Two levers, one at each end, hold down the hinged lid of a trimmer. Each lies in a pocket of a fixed plate and is opened with a thumb. One pattern should serve both ends; 400 a year.

Take the pivot as datum, with y to the rear and z up. The pivot pin is 8 mm, with 8.3 mm between pocket floor and head, of which a spring washer takes at least 0.5 mm. The lid's catch pin, also 8 mm, stands at y 0, z 85.4. When shut, the lever must also hold by a bought ball plunger, M4 x 9, whose ball drops into a hole in the pocket floor at y -11.2, z 27.7.

The lever swings 12 degrees forward, until its lower edge meets the pocket's, which rises forward from the pivot's centre at 11 degrees. Shut, it must stay between radii of 86 and 107.5 mm about the drum's axis at y 83.8, z 42.7, except for a boss of up to 8.5 mm radius at the pivot.

A tug on the shut lid puts 60 N on each catch pin. Resin gets everywhere.

Shut, the lever must pull straight down on a pin right above its pivot, so the load doesn't try to swing it open. That suits a flat hook of stainless 304, laser-cut from plate and ground to 7.6 mm. With the washer, 0.2 mm of play remains under the pin's head. A flat piece with through holes fits either end.

The hook's slot leaves 0.4 mm above the catch pin and 4.4 mm of metal over it. With 60 N at the pin's centre, 4 mm from the slot's end, the root sees 60 x 4 / 25 = 10 MPa. A ramp, 4 mm long and 1.5 mm high, at the hook's mouth draws a lid down that isn't quite shut.

To free the pin, the hook must move forward 10 mm; 12 degrees gives 18 mm. A ledge cut into the front edge lets a thumb tip the lever by pressing down.

The bore is 8.1 mm in a boss of 8 mm radius, and a through thread takes the M4 plunger.

The model, in CadQuery:

```python
"""Latch. Here x runs to the rear and y up, and the pivot lies at x -66.8, y 222.3, not at the origin."""

from math import cos, radians, sin
import cadquery as cq


def polar(centre, radius, angle):
    """A point (y, z); the angle runs from the rear over the top."""
    return centre[0] + radius * cos(radians(angle)), centre[1] + radius * sin(radians(angle))


DRUM = (17, 265)
RING_R = 107.5
RING_SCREW_R = 94
RING_SCREW_ANGLE = 27
CATCH, PIVOT = (polar(DRUM, RING_SCREW_R, 180 + k * RING_SCREW_ANGLE) for k in (-1, 1))
LATCH_T = 7.6
LATCH_BOSS = 8
LATCH_BORE = 8.1
LATCH_TOP = 316.5
LATCH_HEEL = 157
LATCH_LEDGE = (-77, 297)
DETENT = (-78, 250)
PIN_D = 8
HOOK_PLAY = 0.4
HOOK_RAMP = (4, 1.5)

heel, nose, hook = polar(PIVOT, 30, LATCH_HEEL), CATCH[0] + 6, CATCH[1] + PIN_D / 2 + HOOK_PLAY
hook_h = PIN_D + 3 * HOOK_PLAY

ring = (
    cq.Workplane("XY")
    .center(*DRUM)
    .circle(RING_R)
    .circle(RING_SCREW_R - LATCH_BOSS + 0.2)
    .extrude(LATCH_T)
)
boss = cq.Workplane("XY").moveTo(*PIVOT).circle(LATCH_BOSS).extrude(LATCH_T)
bore = cq.Workplane("XY").moveTo(*PIVOT).circle(LATCH_BORE / 2).extrude(LATCH_T)
slot = (
    cq.Workplane("XY")
    .box(30, hook_h, LATCH_T, centered=False)
    .edges("|Z")
    .fillet(2)
    .translate((CATCH[0] - PIN_D / 2, hook - hook_h, 0))
)
ramp = (
    cq.Workplane("XY")
    .polyline([(nose - HOOK_RAMP[0], hook), (nose, hook), (nose, hook + HOOK_RAMP[1])])
    .close()
    .extrude(LATCH_T)
)
ledge = (
    cq.Workplane("XY")
    .box(20, 30, LATCH_T, centered=False)
    .edges("|Z")
    .fillet(3)
    .translate((LATCH_LEDGE[0] - 20, LATCH_LEDGE[1], 0))
)
detent = cq.Workplane("XY").moveTo(*DETENT).circle(4 / 2).extrude(LATCH_T)

latch = (
    cq.Workplane("XY")
    .polyline([heel, PIVOT, (nose, PIVOT[1] + 3), (nose, LATCH_TOP), (heel[0], LATCH_TOP)])
    .close()
    .extrude(LATCH_T)
    .intersect(ring)
    .union(boss)
    .cut(bore)
    .cut(slot)  # hook
    .cut(ramp)  # draws the cover down
    .cut(ledge)  # a thumb on this ledge tips it open
    .cut(detent)  # the plunger's ball drops into a hole in the pocket's floor when the lever is shut
)

result = latch
```
